Between a servo's steel output gear and the shaft of its position sensor goes a small link that must have no play at all, because any slack becomes an error at the arm. The gear offers a blind pocket of 3.32 x 4.72 mm with rounded corners, 2.6 mm deep. The sensor's shaft ends in a blade 1.5 mm thick and 3 mm wide, which enters 2.4 mm from the open side. The two axes can lie a few hundredths of a millimetre apart, and the sensor's light bearing must not be forced sideways. The torque is only the sensor's own friction, at up to about 60 C inside the case. It is fitted by hand, 50,000 a year.

No play means a press fit on both sides, and unequal axes mean that something has to give. A block of hard polyurethane, 64 Shore D, does both. A steel link as tight as this would push the sensor's shaft sideways.

The block is 3.4 x 4.8 x 2.6 mm, so it is 0.08 mm tight in the pocket. Its oblong shape carries the torque without a key.

The slot is 1.42 mm wide, again 0.08 mm tight on the blade, with nearly 1 mm of polyurethane on each side. It is 3.2 mm long, so the blade has 0.1 mm free at each end and never bears on the slot's ends. It is still gripped on both faces, so a shift that way is not free of force: the polyurethane gives in shear.

Slot and edges are bevelled at both ends. The block therefore has no wrong way up, and the blade finds its way in blind. It is injection moulded, parted at half height, with core pins that meet in the slot.

The part in build123d (millimetres):

```python
"""Potentiometer coupler. Hard polyurethane, 64 Shore D: it grips the potentiometer's blade without play, and gives where the two axes differ. Both ends are alike"""

from build123d import *

LEAD_IN = 0.3
SMALL_LEAD_IN = 0.15
COUPLER_W, COUPLER_L, COUPLER_H, COUPLER_R, COUPLER_SLOT_L = 3.4, 4.8, 2.6, 0.8, 3.2
COUPLER_PRESS = 0.08
POT_FLAT = 1.5

with BuildPart() as coupler:
    with BuildSketch():
        RectangleRounded(COUPLER_W, COUPLER_L, COUPLER_R)
    extrude(amount=COUPLER_H)
    chamfer(coupler.edges().filter_by(Plane.XY), SMALL_LEAD_IN)
    with BuildSketch():
        Rectangle(POT_FLAT - COUPLER_PRESS, COUPLER_SLOT_L)
    extrude(amount=COUPLER_H, mode=Mode.SUBTRACT)
    chamfer([e for e in coupler.edges().filter_by(Axis.Y) if abs(e.center().X) < POT_FLAT / 2], LEAD_IN)

result = coupler.part
```
